Design the pin that links a spring balancer's rod eye to a robot's cast lower arm.

- Datum: the machined outer face of the arm's outer lug, about 93 mm across.
- Outer lug from 0 to 56 mm, inner lug from 108 to 140 mm, both bored 40 mm in line.
- Rod eye: 48 mm wide, centred at 82 mm, with a lined 40 mm bore that swings on the pin.
- Four M6 threads in the outer face, on a 66 mm circle, at 45° to the arm's length.
- Another casting sweeps past the inner lug; nothing may stand beyond 145 mm.
- Pull of the eye: up to 30.5 kN, across the pin, and at least 13.5 kN, with the arm upright. There the eye, once free, stops after 1 mm; at the arm's furthest lean it springs back 213 mm.
- The pin must neither turn nor creep out, and must come out from the outer side alone.
- Dusty plant; 400 a year.

Access from one side only leads to a plain pin with a cap. The pin is 39.96 mm in diameter and slides through both lugs and the eye. The cap, 88 mm across and 8 mm thick, sits on the machined face. Four 6.6 mm holes on the 66 mm circle take M6 screws, which hold the pin against turning and creeping. No clip or nut is needed on the inner side.

At 138 mm the pin fills nearly all of the inner lug and stays 7 mm inside the limit. Its end is chamfered by 1 mm to find the second bore.

The pin must also come out from the outer side. A plain cap, flat on the face, would give no hold for that, and even with the arm upright the eye loads the pin with 13.5 kN; at a friction of 0.15 in eye and lugs it takes 2 × 0.15 × 13.5 = 4 kN to start it. So the cap's centre has an M16 thread, 30 mm deep, for a puller. It ends 22 mm into the pin, inside the outer lug, where the bending is small. The pin may be drawn only with the arm upright and propped, because at any other angle the freed eye flies back.

Taken as a beam between the lugs' middles, 96 mm apart, with all the pull at one point, it sees 30.5 kN × 96 / 4 = 730 N m. That is 117 MPa, and 42CrMo4 carries it with a wide margin. Cap and pin are turned in one piece from bar, and a jig places the holes.

The part in CadQuery (millimetres):

```python
"""Crank pin."""

import cadquery as cq

SLIP = 0.04
CLEARANCE = {4: 4.5, 5: 5.5, 6: 6.6, 8: 9, 10: 11, 12: 13.5, 16: 17.5, 20: 24}
BUSH_BORE = 40  # ISO 3547
PIN_CAP_D = 88
PIN_CAP_T = 8
PIN_PCD = 66
CRANK_PIN_L = 138
PULLER_THREAD = (16, 30)  # diameter and depth

length = CRANK_PIN_L
lead = 1

# Stepped shaft, with a chamfer at both ends
part = (
    cq.Workplane("XY", origin=(0, 0, -PIN_CAP_T))
    .circle(PIN_CAP_D / 2)
    .extrude(PIN_CAP_T)
    .faces("<Z")
    .edges()
    .chamfer(lead)
    .faces(">Z")
    .workplane()
    .circle((BUSH_BORE - SLIP) / 2)
    .extrude(length)
    .faces(">Z")
    .edges()
    .chamfer(lead)
)

part = (
    part.faces("<Z")
    .workplane()
    .polarArray(PIN_PCD / 2, 45, 360, 4)
    .hole(CLEARANCE[6], PIN_CAP_T)
)
part = part.faces("<Z").workplane().hole(*PULLER_THREAD)  # M16, for a puller

result = part
```
